- Job: sits on the gear motor of a robot finger and drives two gears at once, one for the finger's link and one for its tip.
- Datum: the motor's front face and shaft axis. The shaft is 3 mm across with a flat that leaves 2.8 mm, and ends 5.4 mm from the face.
- Link gear: 20 teeth, module 0.3, 5.70 mm to one side, 2.6 to 5.6 mm from the face. It can travel 2.1 mm toward the motor and must stay in mesh.
- Tip gear: 15 teeth, module 0.3, 4.95 mm to the opposite side, 0.5 to 5.4 mm from the face.
- Room: a 6.5 mm bore round the shaft.
- Torque: 0.07 N m continuous, 0.14 N m peak, both ways.
- 24 a year.

Both centre distances give 18 teeth: 2 × 5.70/0.3 − 20, and 2 × 4.95/0.3 − 15. The pinion is then 6.0 mm over its tips and fits the 6.5 mm bore.

I make it 4.9 mm wide, from 0.5 mm off the motor's face to the shaft's end. The link gear can then move its full 2.1 mm without leaving mesh.

At peak torque the teeth carry 0.14/0.0027 = 52 N. If the link gear takes all of it over 2.8 mm of shared width, the root sees 52/(2.8 × 0.3 × 0.31) = 200 N/mm². Cold-drawn stainless 303 yields at about 400 N/mm², so it carries that, and it cuts cleanly at this tooth size. Annealed bar yields at little over 200 N/mm² and is too soft.

The bore copies the shaft's flat with 0.06 mm of play. The flat takes the torque, and adhesive fills the gap and holds the pinion in place. Under the teeth 0.8 mm of wall is left, too little for a set screw.

CAD program (CadQuery, mm):

```python
"""Finger pinion. z runs out along the motor's shaft, and the motor's front face lies at z = 31.5."""

import math
import cadquery as cq

BOND = 0.06
FINGER_MODULE = 0.3
FINGER_PINION = 18
MESH_Y = (32, 36.9)
MOTOR_SHAFT_D, MOTOR_SHAFT_FLAT = 3, 2.8
BREAK = 0.3


def polar(radius, angle):
    return radius * math.cos(math.radians(angle)), radius * math.sin(math.radians(angle))


def turn(start, end, outside, bore):
    """A bored cylinder about z with its outer and bore corners broken."""
    outer, inner = outside / 2, bore / 2
    return (
        cq.Workplane("XZ")
        .polyline([
            (outer - BREAK, start), (outer, start + BREAK), (outer, end - BREAK), (outer - BREAK, end),
            (inner + BREAK, end), (inner, end - BREAK), (inner, start + BREAK), (inner + BREAK, start),
        ])
        .close()
        .revolve(360, (0, 0, 0), (0, 1, 0))
    )


def gear_teeth(module, teeth, z0, z1):
    """Involute teeth of 20 degrees, the first on +x, with a tenth of a module of backlash."""
    pitch, pressure = module * teeth / 2, math.radians(20)
    base, tip, root = pitch * math.cos(pressure), pitch + module, pitch - module * 1.25
    involute = lambda angle: math.tan(angle) - angle
    half = lambda r: math.degrees((math.pi / 2 - 0.1) / teeth + involute(pressure) - involute(math.acos(min(base / r, 1))))
    flank = (base, (base + tip) / 2, tip)
    step = 360 / teeth
    profile = cq.Workplane("XY", origin=(0, 0, z0)).moveTo(*polar(base, -half(base)))
    for k in range(teeth):
        mid = k * step
        rise, fall = [polar(r, mid - half(r)) for r in flank], [polar(r, mid + half(r)) for r in flank[::-1]]
        if k:
            profile = profile.lineTo(*rise[0])
        profile = (
            profile.threePointArc(rise[1], rise[2])
            .lineTo(*fall[0])
            .threePointArc(fall[1], fall[2])
            .lineTo(*polar(root, mid + half(base)))
            .lineTo(*polar(root, mid + step - half(base)))
        )
    return profile.close().extrude(z1 - z0)


def flatted(play, z0, z1):
    """A length of a finger motor's shaft."""
    radius = (MOTOR_SHAFT_D + play) / 2
    flat = MOTOR_SHAFT_FLAT + (play - MOTOR_SHAFT_D) / 2
    y = math.sqrt(radius**2 - flat**2)
    return (
        cq.Workplane("XY", origin=(0, 0, z0))
        .moveTo(flat, y)
        .threePointArc((-radius, 0), (flat, -y))
        .close()
        .extrude(z1 - z0)
    )


gear = (
    turn(*MESH_Y, FINGER_MODULE * (FINGER_PINION + 2), 2 * MOTOR_SHAFT_FLAT - MOTOR_SHAFT_D)
    .cut(flatted(BOND, *MESH_Y))
    .intersect(gear_teeth(FINGER_MODULE, FINGER_PINION, *MESH_Y))
)

result = gear
```
